- Closes the front of a stove's hollow pedestal, where an ash drawer may be fitted later. One person must be able to take it off from the front with a screwdriver.
- Datum: the pedestal's centreline, and the upper face of the base it stands on.
- The opening is 314 mm wide and 305 high, in a flat sheet front.
- The front has two 3.6 mm pilot holes for 4.8 mm tapping screws, at x ±167, z 258.
- The base is 3 mm thick with 32 mm of free height under its upper sheet. It has two slots, 28.5 by 3.2 mm, at x ±101, just at the pedestal's front face.
- An air control swings across above the cover. Its lowest point there is at z 271.
- Carries no load but a knock from a boot. Warm and dry.
- 2,000 a year.

Nothing loads this cover, so a flat sheet of 1 mm steel, laser cut and painted, is enough. There are no bends.

It is 354 mm wide and laps the opening by 20 mm on each side, which hides the edges and reaches the pilot holes. It is 268 mm high and so passes 3 mm under the air control. The gap left above it also lets air into the pedestal.

Two tabs at the bottom, 28 wide and 22 long with rounded corners, drop into the base's slots. They hold the lower edge, so two screws at the top are enough. To remove the cover, one takes out the screws, tilts it forward and lifts it. The screw holes are 5.5 mm, which gives the 4.8 mm screws some play against the pilot holes.

The model, in CadQuery:

```python
"""Pedestal cover, drawn lying on its back: y is the height above the base (the brief's z), and z points to the front."""

import cadquery as cq

T_TRIM = 1
TAPPING_CLEAR = 5.5
TONGUE_W, TONGUE_H, TONGUE_PITCH = 28, 22, 202  # tabs that stand in the base
COVER_W, COVER_H = 354, 268
COVER_SCREW_X, COVER_SCREW_Z = 167, 258

tongues = (
    cq.Workplane("XY")
    .pushPoints([(-TONGUE_PITCH / 2, 0), (TONGUE_PITCH / 2, 0)])
    .rect(TONGUE_W, 2 * TONGUE_H)
    .extrude(T_TRIM)
    .edges("|Z")
    .fillet(8)
)

cover = (
    cq.Workplane("XY")
    .rect(COVER_W, COVER_H, centered=(True, False))
    .pushPoints([(-COVER_SCREW_X, COVER_SCREW_Z), (COVER_SCREW_X, COVER_SCREW_Z)])
    .circle(TAPPING_CLEAR / 2)
    .extrude(T_TRIM)
    .union(tongues)
)

result = cover
```
